A vehicle's wheels roll on top of a rail, and in a violent stop a wheel could lift. I want a plain stop on the bogie that meets the rail's underside first.

It stands on a flat aluminium plate whose top is 52 mm below the rail, over a 9 mm hole through the plate's 19 mm. In normal running it mustn't touch; rail joints need about 1 mm of air. If it does touch, the vehicle may still be sliding along. A moving part passes 15 mm from the hole's axis on one side.

At worst, one stop takes about 8 kN for a moment. Four per vehicle, so 400 a year.

The stop is a short column: an aluminium post under a cap. The cap may rub on aluminium without grease, so I turn it from acetal bar.

The stop is 51 mm tall, which leaves the 1 mm of air. At 22 mm across it stays 4 mm clear of the moving part. The top edge has a 2 mm chamfer so that it rides over a step at a rail joint instead of catching. That leaves a contact face 18 mm across: 8,000 / 254 = 31 MPa, about half of what acetal stands for a short time.

The 8 kN goes straight down the column into the plate, but a vehicle that still slides also drags the top along the rail, and column and fixing must hold that too. An M8 thread in the foot, 20 mm deep, takes a screw from under the plate. The post ends 10 mm below the top, so no metal can reach the rail until the cap has worn right down.

A column all of acetal would be too weak for that drag. At a friction of about 0.25 it is 2 kN, 51 mm above the plate: 102 N m. Round the 8 mm thread that makes 99 MPa of bending and 24 MPa from the load above, 123 MPa in all, about twice what acetal stands. So the lower 41 mm is a post of 6061-T6 aluminium, 22 mm across, which stands about 240 MPa.

The 8 kN alone would hold the foot against only 8 kN x 10.5 mm = 84 N m, and the post would tip. So its screw is tightened to 20 N m, which adds about 12 kN of grip: 20 kN x 10.5 mm = 210 N m. The edge of the foot then sees about 200 MPa, still under the 240.

Only the top 10 mm is acetal: the cap, on a 12 mm spigot pressed 8 mm into the post. The spigot is turned 0.1 mm over its bore, and a 3 mm hole below it lets the air out. Should the press slacken with age, the rail 1 mm above still keeps the cap in.

Post and cap are two pieces, each turned by itself. The model, in build123d, gives the post as its result, 41 mm tall, and draws the cap in its place above it, as `cap.part`:

```python
"""Up-stop: an aluminium post with an acetal cap. Meets the rail's foot if a hard stop lifts the wheel."""

from build123d import *

UP = (0, 0, 1)
AHEAD = (1, 0, 0)
FAR = (0, 1, 0)
ON_BASE = (Align.CENTER, Align.CENTER, Align.MIN)
PITCH = {3: 0.5, 4: 0.7, 5: 0.8, 6: 1, 8: 1.25, 12: 1.75}
CORE = {3: 2.5, 4: 3.3, 5: 4.2, 6: 5, 8: 6.8, 12: 10.2}
UP_STOP_GAP = 1
CAP_H, SPIGOT_D, SPIGOT_L = 10, 12, 8
BASE_TOP = -52


def facing(point, way, x=None):
    """A place whose z points that way."""
    return Plane(point, x_dir=x or (FAR if abs(tuple(way)[0]) > 0.9 else AHEAD), z_dir=way).location


def boss(points, way, d, length, mode=Mode.ADD):
    with Locations(*[facing(point, way) for point in points]):
        Cylinder(d / 2, length, align=ON_BASE, mode=mode)


def drill(points, way, d, depth):
    boss(points, way, d, depth, Mode.SUBTRACT)


def blind(points, way, d, depth, core, more):
    """A tapped or reamed hole, with the drilled hole that goes on under it and ends in the drill's point."""
    drill(points, way, d, depth)
    drill(points, way, core, depth + more)
    with Locations(*[facing(point, way) * Pos(0, 0, depth + more) for point in points]):
        Cone(core / 2, 0, 0.3 * core, align=ON_BASE, mode=Mode.SUBTRACT)


def tap(points, way, d, depth):
    blind(points, way, d, depth, CORE[d], 2.5 * PITCH[d])


def turned(*profile):
    """Revolves (radius, z) corners about z; a third number chamfers that corner."""
    points = []
    for before, corner, after in zip(profile[-1:] + profile[:-1], profile, profile[1:] + profile[:1]):
        here = Vector(corner[:2])
        points += [here + (Vector(other[:2]) - here).normalized() * corner[2] for other in (before, after)] if len(corner) > 2 else [here]
    with BuildSketch(Plane.XZ, mode=Mode.PRIVATE) as half:
        Polygon(*points, align=None)
    revolve(half.sketch.faces(), Axis.Z)


height = -BASE_TOP - UP_STOP_GAP
post_top, spigot_r = height - CAP_H, SPIGOT_D / 2
spigot_end = post_top - SPIGOT_L
with BuildPart() as post:  # 6061-T6; its screw is tightened to 20 N m
    turned((0, 0), (11, 0, 0.5), (11, post_top), (spigot_r, post_top, 0.5), (spigot_r, spigot_end - 0.5), (0, spigot_end - 0.5))
    tap([(0, 0, 0)], UP, 8, 20)
    drill([(0, 0, 20)], UP, 3, post_top - 20)  # lets the air out as the cap is pressed in
with BuildPart() as cap:  # a piece of its own, acetal; the spigot is drawn without its 0.1 of press
    turned((0, spigot_end), (spigot_r, spigot_end, 0.5), (spigot_r, post_top), (11, post_top), (11, height, 2), (0, height))

result = post.part
```
